- Takes the heat of a 23 A motor bridge on a round driver board and leads it to a metal post beside the board.
- Datum: the joint's axis; x outward, y across. The plate's underside lies 2.5 mm above the board.
- Heat source: transistors 1 mm high, under a soft pad of 22 x 16 x 2 mm and 5 W/m K at x 15 to 37, y −7 to 9. The pad sticks to the plate.
- Post: top face x 46 to 54, y −10 to 10, with two M3 screws at x = 50.5, y = ±6.
- A hexagonal pillar, 5 mm across flats, rises from the board at x = 41, y = 0 and must stay free.
- Closed housing, no air flow. 300 a year.

Heat has to travel about 24 mm sideways, from the middle of the pad to the post. A flat plate does that, so 4 mm 6061-T6 is laser cut, with no bends and no machined faces.

The section is 17 to 20 mm wide and 4 mm thick. At 167 W/m K, and with the hole in its way, the path warms by about 2 K for each watt. The pad, squeezed from 2 to 1.5 mm over the transistors, adds at least 1.5 / (5 × 0.352) = 0.9 K for each watt.

The outline covers the pad and the top of the post. Its lower edge draws in from y = −10 to the pad's edge at −7. A 7 mm hole passes the pillar, 5.8 mm over its corners, with 0.6 mm to spare all round. Two 3.4 mm holes take the M3 screws.

The model, in build123d:

```python
"""Heat plate. Lies over the 23 A bridge, and takes its heat to the post beside the board. Its underside is z = 0."""

import math
from build123d import *

class Sizes:
    """A set of named sizes."""

    def __init__(self, **sizes):
        self.__dict__.update(sizes)


CLEAR = {2.5: 2.9, 3: 3.4, 4: 4.5, 5: 5.5, 6: 6.6, 8: 9, 10: 11}
BOLTS = 8
BOLT_START = 22.5
HEAT_POST, HEAT_SCREWS, HEAT_PLATE_T, HEAT_PAD = (46, 54, 20, 36.7), ((50.5, -6), (50.5, 6)), 4, (15, 37, -7, 9, 2)  # x0, x1, width, height; x0, x1, y0, y1, thickness
BIG_BOARD = Sizes(name="Driver board 90", d=90, hole=28, pcd=82, notch=39, loop=33, pegs=((6.1, -26.8), (27.9, -26.8)), rings=(44, 51, 65),
                  chain=("+48V", "+48V", "STO1", "CANH", "SPARE", "GND", "GND", "STO2", "CANL", "PE"))
UP = (Align.CENTER, Align.CENTER, Align.MIN)
CUT = Mode.SUBTRACT


def polar(r, angle):
    return r * math.cos(math.radians(angle)), r * math.sin(math.radians(angle))


def circle_of(pcd, count=BOLTS, start=BOLT_START):
    return [polar(pcd / 2, start + 360 * k / count) for k in range(count)]


def rounds(d, z0, z1, at=((0, 0),), mode=Mode.ADD, on=Plane.XY):
    """Bosses or holes of diameter d from z0 to z1 over a plane."""
    with Locations(*[on.location * Pos(x, y, min(z0, z1)) for x, y in at]):
        Cylinder(d / 2, abs(z1 - z0), align=UP, mode=mode)


def outline(points, on=Plane.XY, radius=0):
    with BuildSketch(on) as sketch:
        with BuildLine():
            Polyline(*points, close=True)
        make_face()
        if radius:
            fillet(sketch.vertices(), radius)
    return sketch.sketch


(x0, x1, width, _), (left, right, low, *_) = HEAT_POST, HEAT_PAD
with BuildPart() as plate:
    extrude(outline([(left, low), (right, low), (x0, -width / 2), (x1, -width / 2), (x1, width / 2), (left, width / 2)], radius=1), HEAT_PLATE_T)
    rounds(CLEAR[3], 0, HEAT_PLATE_T, HEAT_SCREWS, CUT)
    rounds(7, 0, HEAT_PLATE_T, circle_of(BIG_BOARD.pcd, 1, 0), CUT)

result = plate.part
```
